Datum: a robot wheel's axis; x counts outward from the robot's middle.

- Purpose: inner end of the round housing that carries a wheel and encloses its gearmotor.
- Axle block: flat face at x = 30, with a 40 mm recess 3 mm deep and four M6 threads at ±18 by ±18.
- Next housing ring: slips over this part from x = 70 to 72 with a 96 mm register. Four M5 tie screws on an 85 mm circle, at 45°, pull the housing together and end in this part.
- Gearmotor, held at its far end only: 56 mm across from x = 46, 68 mm from x = 70. It must not touch.
- Wheel load: 280 N at x = 250. Drive torque: 28 N m at peak.
- In plain sight, near the floor.
- Four a robot, 80 a year.

The wheel hangs 220 mm from the block, so this joint sees 280 x 0.22 = 62 N m. Taken only as a couple between the screw pairs 36 mm apart, that is about 860 N a screw, well within M6.

A turned cup in 6061 suits it: all seats are round and share one axis. A 40 mm pilot, 2.5 mm high, centres it on the block, and its 96 mm outside centres the ring.

The bore is 72 mm, 2 mm clear of the motor all round. That leaves a 12 mm wall, thick enough for the M5 tie threads with 3 mm of metal outside them. The floor is 6 mm. The M6 heads stand on it inside, 4 mm short of the motor's back, and are reached through the open end before the motor goes in.

It is powder coated grey against scuffs, on the outside only and no further than x = 70. The pilot, the foot's face, the last 2 mm of the outside, the open end, the bore and all holes are masked: pilot and register have only 0.04 mm of play across, and a coat adds over 0.1 mm.

The part in build123d (millimetres):

```python
"""Drive cup. Z is the wheel's axis, and z here is the brief's x: the foot's face lies at z = 30."""

import math
from types import SimpleNamespace as Sizes
from build123d import *

Z = Vector(0, 0, 1)
SIDES = (-1, 1)
PITCH = {2.5: 0.45, 3: 0.5, 4: 0.7, 5: 0.8, 6: 1, 8: 1.25}
CLEAR = {2.5: 2.9, 3: 3.4, 4: 4.5, 5: 5.5, 6: 6.6, 8: 9}
EDGE = 0.5  # lead-in chamfer
PLAY = 0.04  # off a pilot or a glued seat
BLOCK = Sizes(width=60, high=76, front=48, back=40.5, bore=20, mouth=28, mouth_deep=14, pilot=40, screws=36)
DRIVE = Sizes(cup_d=96, ring_d=106, tube_d=100, wall=3, neck_d=62, room_d=72, ring=(70, 88), nose=(162, 180), neck=198, lap=2,
              ties=85, face=173, pilot=36, screws=48, leads=(79, 168.5))


def circle(d, count, start=0.0):
    """Points spaced evenly on a circle."""
    return [(d / 2 * math.cos(a), d / 2 * math.sin(a)) for k in range(count) for a in [math.radians(start + 360 * k / count)]]


def corners(width, depth):
    return [(a * width / 2, b * depth / 2) for a in SIDES for b in SIDES]


def place(origin=(0, 0, 0), z=Z, x=None):
    return Location(Plane(origin, x_dir=x, z_dir=z))


def holes(points, z, way, d, depth, on=Location(), kind="drill", blind=False, sink=0, counter=None):
    """Holes that start at height z of the frame `on` and run up (1) or down (-1). kind: drill, tap or ream."""
    plane = Plane(on)
    return [Sizes(at=plane.from_local_coords((*p, z)), along=plane.z_dir * way, d=d, depth=depth, kind=kind, blind=blind, sink=sink, counter=counter) for p in points]


def tapped(points, z, way, m, depth, on=Location(), blind=True):
    return holes(points, z, way, m, depth, on, "tap", blind)


def run_out(hole):
    """How far the drill goes on under a blind thread or reamed hole."""
    return 2.5 * PITCH[hole.d] if hole.kind == "tap" else 1 if hole.kind == "ream" else 0


def drill_size(hole):
    return round((hole.d - (PITCH[hole.d] if hole.kind == "tap" else 0.2 if hole.kind == "ream" else 0)) * 20) / 20


def every(groups):
    return [hole for group in vars(groups).values() for hole in group]


def drill(groups):
    """Cuts a piece's holes in the part being built."""
    tools = []
    for hole in every(groups):
        mouth = hole.counter or (hole.d, 0)
        outline = [(0, 0), (max(hole.sink, mouth[0]) / 2, 0)]
        if hole.counter:
            outline += [(mouth[0] / 2, mouth[1]), (hole.d / 2, mouth[1])]
        elif hole.sink:
            outline += [(hole.d / 2, (hole.sink - hole.d) / 2)]
        outline += [(hole.d / 2, hole.depth)]
        if hole.blind and run_out(hole):
            outline += [(drill_size(hole) / 2, hole.depth), (drill_size(hole) / 2, hole.depth + run_out(hole))]
        tools.append(place(hole.at, hole.along) * turned([*outline, (0, outline[-1][1])]))
    add(tools, mode=Mode.SUBTRACT)


def broken(profile):
    """The corners (r, z) of a turned profile; a third number breaks that corner with a chamfer."""
    points = []
    for k, (r, z, *size) in enumerate(profile):
        for other in (profile[k - 1], profile[(k + 1) % len(profile)]) if size else ():
            share = size[0] / math.dist((r, z), other[:2])
            points.append((r + (other[0] - r) * share, z + (other[1] - z) * share))
        points += [] if size else [(r, z)]
    return points


def turned(profile, groups=None):
    with BuildPart() as piece:
        with BuildSketch(Plane.XZ):
            with BuildLine():
                Polyline(*broken(profile), close=True)
            make_face()
        revolve(axis=Axis.Z)
        if groups:
            drill(groups)
    return piece.part


TIES = circle(DRIVE.ties, 4, 45)
CUP_FOOT, CUP_END = BLOCK.width / 2, DRIVE.ring[0] + DRIVE.lap
CUP_PROFILE = [(10, CUP_FOOT - 2.5, EDGE), ((BLOCK.pilot - PLAY) / 2, CUP_FOOT - 2.5, EDGE), ((BLOCK.pilot - PLAY) / 2, CUP_FOOT), ((DRIVE.cup_d - PLAY) / 2, CUP_FOOT, 2),
               ((DRIVE.cup_d - PLAY) / 2, CUP_END, EDGE), (DRIVE.room_d / 2, CUP_END, EDGE), (DRIVE.room_d / 2, CUP_FOOT + 6), (10, CUP_FOOT + 6)]
CUP_HOLES = Sizes(block=holes(corners(BLOCK.screws, BLOCK.screws), CUP_FOOT + 6, -1, CLEAR[6], 6), ties=tapped(TIES, CUP_END, -1, 5, 12))
profile = CUP_PROFILE
groups = CUP_HOLES

with BuildPart() as piece:
    with BuildSketch(Plane.XZ):
        with BuildLine():
            Polyline(*broken(profile), close=True)
        make_face()
    revolve(axis=Axis.Z)
    if groups:
        drill(groups)

result = piece.part
```
